Design the frame of a robot hand. The datum is the middle of its wrist end; distances run toward the fingers, and sideways with the thumb's side positive.
- Wrist: two M4 screws 14 mm either side, and a cable passage of 10 mm between them.
- Five joint drives plug in. Each has a 12 mm barrel that starts 9 mm from its joint axis and is 25 long. Its first 4 mm is a flat neck, 9.6 wide and 15 across the hand's thickness. A groove for M2 set screws lies 16.5 from the axis.
- Joint centres: three fingers at 82, sideways 31.5, 10.5 and -10.5; the thumb at 18, sideways 30; the little finger's carrier at 32, sideways -16. The last two drives point inward.
- Each drive's lead leaves at its inner end.
- Covers and a circuit board are screwed on with M2 screws. The covers' are at 62, sideways 39.5, 21, 0 and -18.5, and at 5, sideways 18.3; the board's are at 40, sideways 0, and at 14, sideways -13.
- A fingertip pushes with 20 N, which can twist a drive by 3.1 N m: the little finger's tip reaches 154 mm from the axis of its carrier's drive. Payload is 5 kg.
- Left and right hands mirror each other: 300 in all a year.

Mirrored hands would normally mean two frames. A flat plate that is the same from both faces avoids that: turned over, it is the other hand. So every cross hole goes right through, and each drive gets a set screw from each face.

The plate is 6061-T6, 16 mm thick, which leaves 2 mm over each 12 mm seat. The thumb's drive and the carrier's drive point at each other and overlap, so they lie 14 mm apart, again with 2 mm between them. Seats that long and thin-walled call for milling and reaming from solid, with the plate stood on each edge in turn.

Set screws alone would slip under 3.1 N m, so a slot 9.72 wide and 4 deep crosses each seat's mouth and holds the drive's neck. Its walls then bear about 18 MPa on average, far below the 275 MPa at which 6061-T6 yields. A 6 mm hole at the end of each seat lets the lead out. On the little finger's side the plate is cut back, with a notch for the carrier's joint.

CAD program (CadQuery, mm):

```python
"""Palm. Flat, and so the same for both hands.

The origin is the wrist's centre: the middle of the palm's wrist end lies at z = -60, the fingers toward -z, the thumb toward +x.
"""

import cadquery as cq

KNUCKLE_Z = -142  # from the wrist centre
FINGER_PITCH = 21
SLOT_PLAY = 0.12  # of a milled slot over the nominal width of a bought part's flats
LEAD_IN = 0.5
SET_SCREW = 2  # diameter
PALM_TOP = -60
PALM_HALF = 8
REACH = 9
BARREL, LONG_BARREL = 12, 25  # diameter, length
KEY = 4  # depth of the slot
SCREW = REACH + KEY + 3.5
DRIVE_WIDTH = 9.6
LEAD = 6
HAND_WAY = 10
HAND_WAY_Z = PALM_TOP - 6
FINGERS = {name: FINGER_PITCH * (1.5 - k) for k, name in enumerate(("index", "middle", "ring"))}
THUMB_ROOT, CUPPING = (30, 0, -78), (-16, 0, -92)
PALM_EDGE = KNUCKLE_Z + REACH
BACK_COVER_SCREWS = [(39.5, -122), (21, -122), (0, -122), (-18.5, -122), (18.3, -65)]
HAND_BOARD_Z = -87
HAND_BOARD_TAPS = [(0, HAND_BOARD_Z - 13), (-13, HAND_BOARD_Z + 13)]
LEAD_HOLES = [
    *((u - 1.5 * (name == "index"), PALM_EDGE + LONG_BARREL + 1) for name, u in FINGERS.items()),
    (THUMB_ROOT[0] - REACH - LONG_BARREL - 1, THUMB_ROOT[2]),
    (CUPPING[0] + REACH + LONG_BARREL + 1, CUPPING[2]),
]
ROOT_SCREWS = [
    *((u, KNUCKLE_Z + SCREW) for u in FINGERS.values()),
    (THUMB_ROOT[0] - SCREW, THUMB_ROOT[2]),
    (CUPPING[0] + SCREW, CUPPING[2]),
]


def barrel_seat():
    """A seat with a lead-in at its mouth, and a slot across it for the drive's flat neck. It runs from the origin toward +z."""
    r, length = BARREL / 2, LONG_BARREL + 0.5
    bore = (
        cq.Workplane("XZ")
        .polyline([(0, 0), (r + LEAD_IN, 0), (r, LEAD_IN), (r, length), (0, length)])
        .close()
        .revolve(360, (0, 0, 0), (0, 1, 0))
    )
    slot = cq.Workplane("XY").box(DRIVE_WIDTH + SLOT_PLAY, 4 * PALM_HALF, KEY, centered=(True, True, False))
    return bore.union(slot)


thumb, notch = THUMB_ROOT[0] - REACH, CUPPING[0] + REACH

# corners (x, z, radius)
corners = [
    (thumb, PALM_TOP, 2),
    (-20, PALM_TOP, 2),
    (-20, -80.5, 0),
    (notch, -80.5, 2.2),
    (notch, -103.5, 2.2),
    (-20.5, -103.5, 0),
    (-20.5, PALM_EDGE, 0),
    (41.5, PALM_EDGE, 0),
    (41.5, -118, 10),
    (38.5, -105, 6),
    (thumb + 4, -91, 4),
    (thumb, -88, 4),
]
palm = (
    cq.Workplane("XZ", origin=(0, PALM_HALF, 0))
    .polyline([(x, z) for x, z, _ in corners])
    .close()
    .extrude(2 * PALM_HALF)
)
for x, z, radius in corners:
    if radius:
        palm = palm.edges("|Y").edges(cq.selectors.NearestToPointSelector((x, 0, z))).fillet(radius)

# seats of the finger, thumb and cupping drives
seat = barrel_seat()
for u in FINGERS.values():
    palm = palm.cut(seat.translate((u, 0, PALM_EDGE)))
palm = palm.cut(seat.rotate((0, 0, 0), (0, 1, 0), -90).translate((thumb, 0, THUMB_ROOT[2])))
palm = palm.cut(seat.rotate((0, 0, 0), (0, 1, 0), 90).translate((notch, 0, CUPPING[2])))

# wrist end: threads of the hand screws, way of the harness
wrist_end = cq.Workplane("XY", origin=(0, 0, PALM_TOP))
palm = palm.copyWorkplane(wrist_end).pushPoints([(-14, 0), (14, 0)]).hole(4, 10)
palm = palm.copyWorkplane(wrist_end).hole(HAND_WAY, 7)

# holes from face to face
face = cq.Workplane("XZ", origin=(0, -PALM_HALF, 0))
palm = palm.copyWorkplane(face).pushPoints([(0, HAND_WAY_Z)]).hole(HAND_WAY + 0.5)
palm = palm.copyWorkplane(face).pushPoints(ROOT_SCREWS).hole(SET_SCREW)
palm = palm.copyWorkplane(face).pushPoints(BACK_COVER_SCREWS + HAND_BOARD_TAPS).hole(2)
palm = palm.copyWorkplane(face).pushPoints(LEAD_HOLES).hole(LEAD)

result = palm
```
